- First gear of a servo's reduction, fixed on the motor shaft. 100,000 a year.
- Shaft: 1.5 mm, knurled, standing 3.6 mm out of the motor's front face (the datum). A bearing boss takes up the first 1.2 mm.
- Mating wheel: 53 teeth, module 0.3, 20°, profile shift -0.3, axis 9.45 mm away, teeth from 2.5 to 3.5 mm above the datum.
- The motor goes in with this gear already fitted, through a 4.5 mm hole. A roof lies 3.9 mm above the datum.
- Peak torque 5.3 mN·m, speed up to 24,000 rpm, both directions, greased.

The centre distance fixes the tooth count: 2 × 9.45 / 0.3 = 63 teeth in the pair, so 10 here. Ten teeth undercut badly when hobbed, and a +0.3 profile shift reduces that and matches the wheel's -0.3. The tips come to 3.78 mm, which passes the 4.5 mm hole.

The tooth force is only 5.3 / 1.5 = 3.5 N, so free-cutting brass is strong enough, and it turns and hobs quickly from bar. The bore is drilled to 1.45 mm and the shaft's knurl bites into it. About 0.5 mm of brass remains between bore and tooth root.

At 1.8 mm long the pinion ends flush with the shaft tip. It covers the 1 mm wheel, stays 0.6 mm clear of the motor's boss, and gives the press more length than the teeth alone need. The upper rim has a 0.2 mm chamfer.

The model, in build123d:

```python
"""Motor pinion. z = 0 is its lower end, 1.8 mm above the motor's front face."""

import math
from collections import namedtuple
from build123d import *

EDGE = 0.2
Gear = namedtuple("Gear", "module teeth shift backlash pressure_angle", defaults=(20,))
SHIFT = 0.3
PINION_LASH = 0.01
MOTOR_PINION = Gear(0.3, 10, SHIFT, PINION_LASH)


def tip_d(gear):
    return gear.module * (gear.teeth + 2 + 2 * gear.shift)


MOTOR_PINION_L = 1.8
MOTOR_PINION_BORE = 1.45
ON = (Align.CENTER, Align.CENTER, Align.MIN)
SIDES = (1, -1)


def polar(radius, angle):
    return radius * math.cos(math.radians(angle)), radius * math.sin(math.radians(angle))


def level(z):
    return Plane.XY.offset(z)


def root_d(gear):
    return tip_d(gear) - 4.5 * gear.module


def half_tooth_angle(gear, r):
    """Degrees from a tooth's middle to its involute flank, at radius r."""
    pressure, pitch_r = math.radians(gear.pressure_angle), gear.module * gear.teeth / 2
    tooth = gear.module * (math.pi / 2 + 2 * gear.shift * math.tan(pressure)) - gear.backlash
    roll = math.acos(min(pitch_r * math.cos(pressure) / r, 1))
    return math.degrees(tooth / (2 * pitch_r) + math.tan(pressure) - pressure - math.tan(roll) + roll)


def tooth_gaps(gear, z=0):
    """The involute gaps that the hob cuts; one tooth points along +x."""
    base_r, root_r, out_r = polar(gear.module * gear.teeth / 2, gear.pressure_angle)[0], root_d(gear) / 2, tip_d(gear) / 2 + 0.02

    def flank(r, side):
        return polar(r, side * (180 / gear.teeth - half_tooth_angle(gear, r)))

    start_r = max(base_r, root_r)
    with BuildSketch(mode=Mode.PRIVATE) as gap:
        with BuildLine():
            for side in SIDES:
                ThreePointArc(flank(start_r, side), flank(0.6 * start_r + 0.4 * out_r, side), flank(out_r, side))
                if root_r < base_r:
                    Line(flank(root_r, side), flank(base_r, side))
            Line(flank(root_r, 1), flank(root_r, -1))
            Polyline(flank(out_r, 1), (out_r + gear.module / 2, 0), flank(out_r, -1))
        make_face()
    with BuildSketch(level(z)) as gaps:
        with PolarLocations(0, gear.teeth, start_angle=180 / gear.teeth):
            add(gap.sketch)
    return gaps.sketch


with BuildPart() as pinion:
    Cylinder(tip_d(MOTOR_PINION) / 2, MOTOR_PINION_L, align=ON)
    chamfer(pinion.edges().group_by(Axis.Z)[-1], EDGE)
    Cylinder(MOTOR_PINION_BORE / 2, MOTOR_PINION_L, align=ON, mode=Mode.SUBTRACT)
    extrude(tooth_gaps(MOTOR_PINION), MOTOR_PINION_L, mode=Mode.SUBTRACT)

result = pinion.part
```
